Front half of a 190 mm centrifugal fan wheel. It closes the blade passages and guides air in from a fixed inlet ring. Heights run from the blades' flat shoulders, towards the inlet.
- Blades: seven, evenly spaced, PA6-GF30, 1.6 mm thick. Each leans back on an arc of 88.3 mm radius, centred 47.9 mm from the axis.
- Each blade has a tongue 1 mm high from 72 to 93 mm radius, with a 0.4 mm bead.
- Inside about 75 mm radius the blades' tops rise on a 10 mm radius, up to 5.5 mm.
- Inlet ring: 125 mm outside, its end at 9.5 mm. It should stand just inside the wheel with about 2 mm of gap.
- Nothing may reach above 24.5 mm.
- Yearly need: 200,000.
- It turns clockwise, seen from the inlet, at up to 2,700 rpm, for 30,000 hours, in damp air from −25 to +50 °C.

Curved blades closed on both sides would trap a mould, so this half is moulded separately and welded on. PA6-GF30 matches the blades: it welds to them and swells with them. At 0.2%, damp moves a 190 mm wheel by 0.38 mm, which would strain the welds if only one half grew.

The mouth is 129 mm inside, 2 mm clear of the 125 mm ring. Its lip stands 13 mm high and overlaps the ring by 3.5 mm, which makes the way back for leaking air longer. A 10 mm bend leads the air from axial to radial and fits the blades' rising tops.

Walls are 2 mm. At 2,700 rpm the rim moves at 26.9 m/s, and ρu² = 1,360 × 26.9² gives only about 1 MPa.

Seven grooves take the tongues with 0.3 mm of play. They are 1.1 mm deep, so the beads meet the floor first, and 0.9 mm of wall remains above.

The part in CadQuery (millimetres):

```python
"""Shroud. z runs towards the inlet; the blades' flat shoulders, the brief's zero, lie at z = 55.5."""

import math
import cadquery as cq

WHEEL_R, WALL, RIM_W, RIM_H = 95, 2, 1.5, 3
PLATE_Z, SHROUD_Z, MOUTH_Z = 9, 55.5, 68.5  # the two sides of the outlet, and the inlet's lip
MOUTH_R, MOUTH_BEND = 64.5, 10
BLADES, BLADE_ROOT, BLADE_DRAFT = 7, 2.4, 0.5
INLET_R, INLET_ANGLE, OUTLET_ANGLE = 54, 28, 30
NOSE_Z = 61  # top of the blade's raked leading edge
TONGUE_R, TONGUE_H, TONGUE_PLAY, MELT_ROOM = (72, 93), 1, 0.3, 0.1  # locates the shroud for welding
LEAD = 0.4
COS_IN, COS_OUT = math.cos(math.radians(INLET_ANGLE)), math.cos(math.radians(OUTLET_ANGLE))
CAMBER_R = (WHEEL_R**2 - INLET_R**2) / (2 * (WHEEL_R * COS_OUT - INLET_R * COS_IN))
CAMBER_CENTRE = (WHEEL_R - CAMBER_R * COS_OUT, CAMBER_R * math.sin(math.radians(OUTLET_ANGLE)), 0)


def slope(height, angle):
    return height * math.tan(math.radians(angle))


def section(*corners):
    """A half section through the axis, from corners (r, z) or (r, z, blend radius)."""
    points = [c[:2] for c in corners]
    sketch = cq.Sketch().polygon(points + points[:1])
    for r, z, blend in (c for c in corners if len(c) == 3):
        sketch = sketch.reset().vertices(cq.selectors.NearestToPointSelector((r, z, 0))).fillet(blend)
    return sketch.reset()


def blade(outline, play=0):
    """The first blade: a drafted arc wall, trimmed to an outline about the axis."""
    root = BLADE_ROOT / 2 + play
    top = root - slope(NOSE_Z - PLATE_Z, BLADE_DRAFT)
    foot = PLATE_Z + 0.1
    wall = (
        cq.Workplane("XZ", origin=CAMBER_CENTRE)
        .polyline([(CAMBER_R + root, foot), (CAMBER_R + top, NOSE_Z), (CAMBER_R - top, NOSE_Z), (CAMBER_R - root, foot)])
        .close()
        .revolve(90, (0, 0, 0), (0, -1, 0))
    )
    trim = cq.Workplane("YZ").polyline(outline).close().revolve(360, (0, 0, 0), (0, 1, 0))
    return wall.intersect(trim)


def shroud_section():
    back, lean = SHROUD_Z + WALL, slope(MOUTH_Z - SHROUD_Z, 1.5)
    return section((WHEEL_R, SHROUD_Z), (WHEEL_R, SHROUD_Z + RIM_H, 0.5), (WHEEL_R - RIM_W, SHROUD_Z + RIM_H, 0.5),
                   (WHEEL_R - RIM_W - 0.5, back), (MOUTH_R + WALL + lean, back, MOUTH_BEND - WALL), (MOUTH_R + WALL, MOUTH_Z, 0.5),
                   (MOUTH_R, MOUTH_Z), (MOUTH_R + lean, SHROUD_Z, MOUTH_BEND))


def tongue_section(height, play=0):
    """A blade's top, where it stands that high in the flat of the shroud."""
    (inner, outer), foot, top = TONGUE_R, SHROUD_Z - 1, SHROUD_Z + height
    return [(inner - play - LEAD / 2, foot), (outer + play + LEAD / 2, foot), (outer + play, top), (inner - play, top)]


groove = blade(tongue_section(TONGUE_H + MELT_ROOM, TONGUE_PLAY), TONGUE_PLAY)
shroud = cq.Workplane("XZ").placeSketch(shroud_section()).revolve(360, (0, 0, 0), (0, 1, 0))
for i in range(BLADES):
    shroud = shroud.cut(groove.rotate((0, 0, 0), (0, 0, 1), i * 360 / BLADES))

result = shroud
```
